- Drives a 300 g solar model boat at about 1 m/s.
- Shaft: 2 mm, turning at 2,250 rpm with 4.2 mN·m; 7.7 mN·m if jammed. Right-handed.
- Datum: the front face of the hub, on the shaft's axis.
- A collar 6 mm in diameter butts against that face. Its two dogs, 1.5 mm wide and 1.5 mm high, lie on one diameter and do the driving.
- An M2 nut, 4 mm across flats, clamps the hub from behind; its seat is 12 mm aft of the datum.
- A guard plate runs below, parallel to the axis and 23 mm from it. The water's surface is about 30 mm above the axis.
- Thrust to allow for: 1.25 N.
- Fresh water, sun, curious fingers. 10 a year, with no money for a mould.

At 2,250 rpm a pitch of 40 mm advances 1.5 m/s, which leaves 30% for slip at the boat's speed. A diameter of 40 mm clears the guard by 3 mm and keeps the tips about 10 mm under water.

Ten twisted shapes a year without a mould means printing, in resin for smooth blades, with the hub upright. There are three blades, widest at 14 mm radius, where the chord is 14 mm.

Load hardly matters: 0.4 N on each blade stresses the root by about 1 MPa. Printing and handling set the thickness, from about 3 mm at the root to 0.7 mm at the tip, with edges left 0.6 mm thick so that they print whole and don't cut.

The hub is 12 mm long. It starts at the collar's 6 mm, swells slightly and tapers to 5 mm at the nut. A notch 1.9 mm wide and deep takes the dogs, and a 2.2 mm bore slides on to the shaft.

CAD program (FreeCAD, mm):

```python
"""Propeller. z runs forward along the shaft's axis from the nut's seat at z = 0; the datum, the hub's front face, is at z = 12."""

import math
import FreeCAD as App
import Part
from FreeCAD import Vector

END_CHAMFER = 0.3
COLLAR_D = 6
DOG_W = 1.5
DOG_H = 1.5
PROP_D, PROP_PITCH, PROP_BLADES, BLADE_EDGE = 40, 40, 3, 0.6
HUB_D, HUB_TAIL_D, HUB_L, HUB_BORE, DOG_PLAY = 6.5, 5, 12, 2.2, 0.4
BLADE_SECTIONS = [(2, 7.5, 3), (5, 9, 2.6), (8, 11, 2), (11, 13.5, 1.5), (14, 14, 1.2), (17, 11.5, 1),
                  (19, 7, 0.8), (PROP_D / 2 - 0.1, 2.5, 0.7)]  # radius, chord, thickness
Z_AXIS = Vector(0, 0, 1)


def bore(d, low, high, lead_in=END_CHAMFER):
    """A hole along z with a lead-in at each mouth."""
    r, c = d / 2, lead_in
    points = [(0, low), (r + c, low), (r, low + c), (r, high - c), (r + c, high), (0, high), (0, low)]
    profile = Part.Face(Part.makePolygon([Vector(x, 0, z) for x, z in points]))
    return profile.revolve(Vector(0, 0, 0), Z_AXIS, 360)


def blade_section(chord, thick):
    """A lens of two arcs with a land at each edge."""
    edges = []
    for side in (-1, 1):
        start = Vector(-side * chord / 2, side * BLADE_EDGE / 2, 0)
        end = Vector(side * chord / 2, side * BLADE_EDGE / 2, 0)
        edges.append(Part.Arc(start, Vector(0, side * thick / 2, 0), end).toShape())
        edges.append(Part.LineSegment(end, Vector(side * chord / 2, -side * BLADE_EDGE / 2, 0)).toShape())
    return Part.Wire(edges)


to_yz = App.Rotation(Vector(1, 1, 1), 120)  # x to y, y to z, z to x
sections = []
for radius, chord, thick in BLADE_SECTIONS:
    section = blade_section(chord, thick)
    pitch_angle = math.degrees(math.atan2(PROP_PITCH, math.tau * radius))
    section.Placement = App.Placement(Vector(radius, 0, HUB_L / 2), to_yz * App.Rotation(Z_AXIS, pitch_angle))
    sections.append(section)
blade = Part.makeLoft(sections, True, False, False, 8)

hub_arc = Part.Arc(Vector(HUB_TAIL_D / 2, 0, 0), Vector(HUB_D / 2, 0, 0.7 * HUB_L), Vector(COLLAR_D / 2, 0, HUB_L)).toShape()
hub_lines = Part.makePolygon([Vector(COLLAR_D / 2, 0, HUB_L), Vector(0, 0, HUB_L), Vector(0, 0, 0), Vector(HUB_TAIL_D / 2, 0, 0)])
hub = Part.Face(Part.Wire([hub_arc] + hub_lines.Edges)).revolve(Vector(0, 0, 0), Z_AXIS, 360)

blades = [blade.rotated(Vector(0, 0, 0), Z_AXIS, 180 + i * 360 / PROP_BLADES) for i in range(PROP_BLADES)]
screw = hub.multiFuse(blades).removeSplitter()
screw = screw.cut(bore(HUB_BORE, 0, HUB_L))
# notch for the collar's dogs
notch_w, notch_h = DOG_W + DOG_PLAY, DOG_H + DOG_PLAY
screw = screw.cut(Part.makeBox(2 * HUB_D, notch_w, notch_h, Vector(-HUB_D, -notch_w / 2, HUB_L - notch_h)))

result = screw.removeSplitter()
Part.show(result)
```
